The fixed foot of a six-axis robot. Heights are from the floor; radii and angles are about the vertical first axis, with x at 0°.
- Floor plate: four M20, 420 (x) by 360; two 16 mm pins 460 apart on x.
- Reducer carrier on top, at height 298: pilot 146, twelve M10 threads on 110, 8 mm pin at −15°. Oil drains through its centre.
- Two drum shells, bore 416, seated from 50 to 70; six M6 at 60, every 60° from 0°.
- Rear bracket, 360 wide, against y = 214: six M16 at x ±76, ±104, ±160, and 16 mm dowels at ±132, all at height 32.
- Cable holder at 45°, height 110: M6 at radii 130 and 190. Otherwise radii 120 to 200 stay free above 95 for a rolling cable loop.
- M8 earth screw at (30, 192).
- Crash load: 33 kN sideways at 298, with 3 kN m; at the bracket's foot 33 kN, with 11 kN m.
- 1,500 a year.

This piece stands still, so weight does no harm and stiffness is welcome. I choose grey iron, sand-cast upright over one core that hollows it from below.

A 500 × 450 foot, 28 thick, takes the anchors and pins. From it a tapered neck rises to the reducer, slim enough to leave the cable loop its room. Its wall is about 17 mm. At the root, 208 outside and 175 inside, the crash gives 33 kN × 0.228 m + 3 = 10.5 kN m on a modulus of 441 cm³: 24 MPa, which is low for iron.

The drum floor that carries the neck is the harder-worked place. Over the hollow it is 25 mm thick, from radius 104 to 185. Taken as a plate between a rigid neck and a rigid rim, with k = 104/185, it sees 3 × 10.5 kN m × (1 − k²) / (π × 104 × 25² × (1 + k²)) = 80 MPa in the crash, and grey iron breaks at 200 to 250. A 15 mm floor would see 220 MPa, and could break.

The neck ends in a 22 mm flange. The hollow lets the carrier's screws go in from below, onto milled seats. Oil leaves through a central hole and a cross channel to a plug in the neck's side.

The rear bracket pulls hard on its threads, so the casting is thickened behind it and the M16 holes are 29 deep. Floor face, pilot, drum seat and bracket seat are all machined.

The part in CadQuery (millimetres):

```python
"""Base frame."""

import math
import cadquery as cq

DRAFT, STOCK = 1.5, 3
LEAD_IN = 0.5
O_RING_CORD = 2.5
O_RING_DEPTH = 2
PITCH = {3: 0.5, 4: 0.7, 5: 0.8, 6: 1, 8: 1.25, 10: 1.5, 12: 1.75, 16: 2, 20: 2.5}
CLEAR = {3: 3.4, 4: 4.5, 5: 5.5, 6: 6.6, 8: 9, 10: 11, 12: 13.5, 16: 17.5, 20: 22}
FOOT, FOOT_HEIGHT, ANCHOR_PITCH = (500, 450), 28, (420, 360)
DRUM_D = 420
DRUM_WALL = 2
DRUM_FOOT = 50
BASE_FLOOR, PEDESTAL = 70, 110
FLOOR_WALL = 25  # thickness of the drum floor over the hollow, where a crash bends it through the neck
WALL_FACE = 229
WALL_WIDTH = 360
WALL_FOOT = 10
WALL_PLATE = 15
A1_SEAT = 356
LOOP_R = 160  # radius of the harness loop in the drum
HOLDER_PITCH = 60
GEAR_OUT, GEAR_CARRIER, GEAR_OUT_PCD, GEAR_OUT_SCREW, GEAR_OUT_SCREWS, GEAR_DOWEL = 58, 146, 110, 10, 12, 8


def up(height):
    return cq.Plane((0, 0, height), (1, 0, 0), (0, 0, 1))


def spaced(count, start=0):
    return [start + 360 * k / count for k in range(count)]


def ring(pcd, angles):
    return [(pcd / 2 * math.cos(math.radians(a)), pcd / 2 * math.sin(math.radians(a))) for a in angles]


def corners(length, width):
    return [(i * length / 2, j * width / 2) for i, j in ((-1, -1), (1, -1), (1, 1), (-1, 1))]


def pair(pitch, middle=0):
    return [(middle + i * pitch / 2, 0) for i in (-1, 1)]


def turned(body, angle):
    return body.rotate((0, 0, 0), (0, 0, 1), angle)


def drilled(plane, points, *runs):
    """Flat-bottomed holes from their mouths down, through runs of (diameter, depth)."""
    tool = cq.Workplane(plane).workplane(offset=1)
    for d, depth in runs:
        tool = tool.pushPoints(points).circle(d / 2).extrude(-depth - 1)
    return tool


def tapped(plane, points, d, depth, fine=0):
    pitch = fine or PITCH[d]
    return drilled(plane, points, (d, depth), (d - pitch, depth + 2.5 * pitch))


def reamed(plane, points, d, depth):
    return drilled(plane, points, (d, depth), (d - 0.2, depth + 0.6))


def outline(points):
    """A face through (x, y) corners; a third number rounds that corner."""
    face = cq.Sketch().polygon([p[:2] for p in [*points, points[0]]])
    for x, y, r in (p for p in points if len(p) > 2):
        face = face.reset().vertices(cq.selectors.NearestToPointSelector((x, y, 0))).fillet(r)
    return face.reset()


def spun(points):
    """A solid of revolution through (radius, height) corners; a third number rounds that corner."""
    return cq.Workplane("XZ").placeSketch(outline(points)).revolve()


def block(origin, length, width, height, r, taper=0):
    profile = cq.Sketch().rect(length, width).vertices().fillet(r).reset()
    return cq.Workplane("XY", origin=origin).placeSketch(profile).extrude(height, taper=taper)


NECK_FACE = A1_SEAT - GEAR_OUT
NECK_FLANGE = 22
HOLDER_ANGLE = 45
WALL_ROW, WALL_DOWEL = 32, (16, 40)
DOWEL_SUNK = 12  # how far the dowels reach into the rear bracket, here called the box carrier
WALL_SCREWS = [(side * x, 0) for side in (-1, 1) for x in (76, 104, 160)]
WALL_SEAT = cq.Plane((0, WALL_FACE - WALL_PLATE, WALL_ROW), (1, 0, 0), (0, 1, 0))
SHELL_SCREWS, DRUM_SCREW_Z = (-60, 0, 60), 60
FRAME_EARTH = (30, 192)
DRAIN_DROP, DRAIN_R, DRAIN_O_RING = 12, 89, 20
DRAIN_ANGLE = 15


def base_casting():
    plinth, ledge, top = DRUM_D / 2 - DRUM_WALL + 2.5, DRUM_FOOT + 2.5, NECK_FACE + 6 + STOCK
    return (
        block((0, 0, -STOCK), *FOOT, FOOT_HEIGHT + STOCK, 40, 2)
        .faces(">Z").edges().fillet(3)
        .union(spun([(0, 20), (214.5, 20), (213.5, ledge, 1.5), (plinth, ledge), (plinth - 0.5, BASE_FLOOR, 3),
                     (104, BASE_FLOOR, 14), (88, top, 3), (69, top), (68, NECK_FACE + STOCK), (0, NECK_FACE + STOCK)]))
        .union(block((0, WALL_FACE - WALL_PLATE + STOCK - 55, 20), WALL_WIDTH - 8, 110, DRUM_FOOT - 21, 8, DRAFT))
        .union(turned(block((LOOP_R, 0, PEDESTAL - 44), 88, 38, 46, 8, 3), HOLDER_ANGLE))
    )


def base_core():
    under = NECK_FACE - NECK_FLANGE - 2
    return spun([(0, -STOCK), (188, -STOCK), (185, BASE_FLOOR - FLOOR_WALL, 8), (89, BASE_FLOOR - FLOOR_WALL, 20), (73, under, 5), (0, under)])


base = base_casting().cut(base_core())

# mounting face
base = base.cut(cq.Workplane(up(-STOCK - 1)).box(FOOT[0] + 30, FOOT[1] + 30, STOCK + 1, centered=(True, True, False)))

# drain O-ring, carrier pilot with its lead-in, neck face
o_ring_r, pilot_r, neck_top = DRAIN_O_RING / 2 + O_RING_CORD, GEAR_CARRIER / 2, NECK_FACE + 6
base = base.cut(spun([
    (0, NECK_FACE - O_RING_DEPTH), (o_ring_r, NECK_FACE - O_RING_DEPTH), (o_ring_r, NECK_FACE),
    (pilot_r, NECK_FACE), (pilot_r, neck_top - LEAD_IN), (pilot_r + LEAD_IN, neck_top),
    (95, neck_top), (95, neck_top + STOCK + 1), (0, neck_top + STOCK + 1)]))

# drum seat
base = base.cut(
    cq.Workplane(up(DRUM_FOOT)).circle(459 / 2).circle((DRUM_D - 2 * DRUM_WALL - 0.2) / 2).extrude(BASE_FLOOR - DRUM_FOOT))

# box carrier seat
base = base.cut(block((0, WALL_FACE - WALL_PLATE + 12, WALL_FOOT), WALL_WIDTH + 30, 24, DRUM_FOOT - WALL_FOOT, 10.5))

# conduit holder seat: a row of spot faces
for x in (-24, -8, 8, 24):
    base = base.cut(turned(drilled(up(PEDESTAL + 3), [(LOOP_R + x, 0)], (30, 3)), HOLDER_ANGLE))

# locating bores, anchors and their spot faces
base = (
    base
    .cut(drilled(up(FOOT_HEIGHT), pair(460), (16, FOOT_HEIGHT + 1)))
    .cut(drilled(up(FOOT_HEIGHT + 1), corners(*ANCHOR_PITCH), (40, 3)))
    .cut(drilled(up(FOOT_HEIGHT), corners(*ANCHOR_PITCH), (CLEAR[20], FOOT_HEIGHT + 1)))
)

# carrier screws and their seats under the neck flange
carrier_ring = ring(GEAR_OUT_PCD, spaced(GEAR_OUT_SCREWS))
base = (
    base
    .cut(cq.Workplane(up(NECK_FACE - NECK_FLANGE - 6)).pushPoints(carrier_ring).circle(11).extrude(6))
    .cut(drilled(up(NECK_FACE), carrier_ring, (CLEAR[GEAR_OUT_SCREW], NECK_FLANGE)))
)

# The pilot centres a reducer's carrier and the screws' grip carries its torque; one diamond pin between two of them clocks it.
carrier_pin = ring(GEAR_OUT_PCD, [-180 / GEAR_OUT_SCREWS])
base = base.cut(reamed(up(NECK_FACE), carrier_pin, GEAR_DOWEL, GEAR_DOWEL + 0.5))

# oil drain, drain plug and drain channel
drain_mouth = cq.Plane((DRAIN_R, 0, NECK_FACE - DRAIN_DROP), (0, 1, 0), (1, 0, 0))
base = (
    base
    .cut(drilled(up(NECK_FACE), [(0, 0)], (9, DRAIN_DROP + 4.5)))
    .cut(turned(tapped(drain_mouth, [(0, 0)], 10, 10, fine=1), DRAIN_ANGLE))
    .cut(turned(drilled(drain_mouth, [(0, 0)], (8, DRAIN_R)), DRAIN_ANGLE))
)

# drains
base = base.cut(drilled(up(BASE_FLOOR), ring(330, spaced(8, 22.5)), (CLEAR[6], FLOOR_WALL)))

# drum screws
drum_screw = tapped(cq.Plane((DRUM_D / 2 - DRUM_WALL, 0, DRUM_SCREW_Z), (0, 1, 0), (1, 0, 0)), [(0, 0)], 6, 12)
for angle in [a + turn for turn in (0, 180) for a in SHELL_SCREWS]:
    base = base.cut(turned(drum_screw, angle))

# conduit holder, earth screw, box carrier and its dowels
base = (
    base
    .cut(turned(tapped(up(PEDESTAL), pair(HOLDER_PITCH, LOOP_R), 6, 10), HOLDER_ANGLE))
    .cut(tapped(up(BASE_FLOOR), [FRAME_EARTH], 8, 13))
    .cut(tapped(WALL_SEAT, WALL_SCREWS, 16, 29))
    .cut(reamed(WALL_SEAT, pair(264), WALL_DOWEL[0], WALL_DOWEL[1] - DOWEL_SUNK - 0.5))
)

result = base
```
